Top of an outrunner motor's rotor: it links the magnet ring, the shaft and the propeller. Heights run from the motor's foot.

- Magnet ring: steel, 101 mm bore, 104 mm outside, top at 39 mm.
- Bearing stack: inner rings end at 31 mm, and only those may be touched; they are about 17 mm across. The 12 mm shaft ends at 42.5 mm with an M5 thread.
- Fixed parts below reach 35 mm.
- Propeller hub: seat at 45 mm, 16 mm centre bore, four M4 screws at x = ±9, y = ±12 that reach 8.8 mm under the seat.
- Peak torque 11.4 N·m, thrust 216 N, up to 4,000 rpm in either direction.
- The windings below need moving air.
- 900 a year, for outdoor use.

Torque should go from the ring straight to the hub, so the bell is one stiff disc, turned from 6061. Shaft seat and ring seat are cut in one chucking, to keep the magnets true to the bearings.

A 3 mm spigot of 100.94 mm is bonded into the ring. Peak torque is 11.4 / 0.0505 = 226 N there, or under 0.4 MPa on the bond that the air slots leave.

A 16 mm boss reaches down to 31 mm and presses on the inner ring alone. Its 12.02 mm bore ends at 43 mm, clear of the shaft's end, so that the M5 screw clamps the stack.

Eight pockets 6.5 mm deep leave a 2.5 mm web and eight straight radial vanes. The vanes throw air out through slots in the rim and draw it up through the windings, whichever way the rotor turns. The centre stays 9 mm thick for the M4 threads. A 15.96 mm pilot centres the hub.

CAD program (CadQuery, mm):

```python
"""Motor bell."""

import math
import cadquery as cq

M4 = 4
M5 = 5
CLEAR = {3: 3.4, 4: 4.5, 5: 5.5, 6: 6.6}
LEAD = 0.5  # lead-in chamfers
BASE_T = 5
BEARING_ID = 12
BEARING_W = 8
SPACER_L = 10
SPACER_D = 16
BEARING_Z = (BASE_T, BASE_T + BEARING_W + SPACER_L)
CLIP_Z = BEARING_Z[1] + BEARING_W
BELL_D, RING_BORE, RING_Z, BELL_TOP = 104, 101, (9, 39), 45
BELL_SKIRT, BELL_WEB, BELL_POCKET, BELL_VANES, BELL_VANE, BELL_VENT = 36, 2.5, (20, 47), 8, 2.5, 8
RING_SEAT = RING_BORE - 0.06  # bonded
BELL_SEAT, BELL_EDGE, PILOT_D, PILOT_H = 43, 1.5, 16, 2
HUB_SCREWS = [(x, y) for x in (-9, 9) for y in (-12, 12)]  # four M4 on a 30 circle


def polar(radius, angle):
    return (radius * math.cos(math.radians(angle)), radius * math.sin(math.radians(angle)))


def sector(radii, angle, spoke, height):
    """A pocket between two radii and two spokes, from 0 to this angle."""
    x, y = polar(spoke / 2 / math.sin(math.radians(angle / 2)), angle / 2)
    wedge = (
        cq.Workplane("XY")
        .polyline([(0, 0), (2 * radii[1], 0), polar(3 * radii[1], angle / 2), polar(2 * radii[1], angle)])
        .close()
        .extrude(height)
        .translate((x, y, 0))
    )
    ring = cq.Workplane("XY").circle(radii[1]).circle(radii[0]).extrude(height)
    return ring.intersect(wedge).edges("|Z").fillet(4.5)


def bell_pocket(height):
    """The room between two fan vanes."""
    return sector(BELL_POCKET, 360 / BELL_VANES, BELL_VANE, height)


skirt, depth = RING_SEAT / 2, BELL_TOP - BELL_WEB - BELL_SKIRT
pocket = bell_pocket(depth).translate((0, 0, BELL_SKIRT))

# half section (radius, height)
bell = (
    cq.Workplane("XZ")
    .polyline([
        (CLEAR[M5] / 2, BELL_SEAT),
        (BEARING_ID / 2 + 0.01, BELL_SEAT),
        (BEARING_ID / 2 + 0.01, CLIP_Z),
        (SPACER_D / 2, CLIP_Z),
        (SPACER_D / 2, BELL_SKIRT),
        (skirt - LEAD, BELL_SKIRT),
        (skirt, BELL_SKIRT + LEAD),
        (skirt, RING_Z[1]),
        (BELL_D / 2, RING_Z[1]),
        (BELL_D / 2, BELL_TOP - BELL_EDGE),
        (BELL_D / 2 - BELL_EDGE, BELL_TOP),
        (PILOT_D / 2 - 0.02, BELL_TOP),
        (PILOT_D / 2 - 0.02, BELL_TOP + PILOT_H - LEAD),
        (PILOT_D / 2 - 0.02 - LEAD, BELL_TOP + PILOT_H),
        (CLEAR[M5] / 2, BELL_TOP + PILOT_H),
    ])
    .close()
    .revolve(360, (0, 0, 0), (0, 1, 0))
)
for k in range(BELL_VANES):
    bell = bell.cut(pocket.rotate((0, 0, 0), (0, 0, 1), 360 * k / BELL_VANES))

# air outlets
vents = (
    cq.Workplane("XY", origin=(0, 0, BELL_SKIRT))
    .polarArray(BELL_POCKET[1], 180 / BELL_VANES, 360, BELL_VANES)
    .rect(14, BELL_VENT)
    .extrude(depth)
)
screws = (
    cq.Workplane("XY", origin=(0, 0, BELL_SKIRT))
    .pushPoints(HUB_SCREWS)
    .circle(M4 / 2)
    .extrude(BELL_TOP - BELL_SKIRT)
)

result = bell.cut(vents).cut(screws)
```
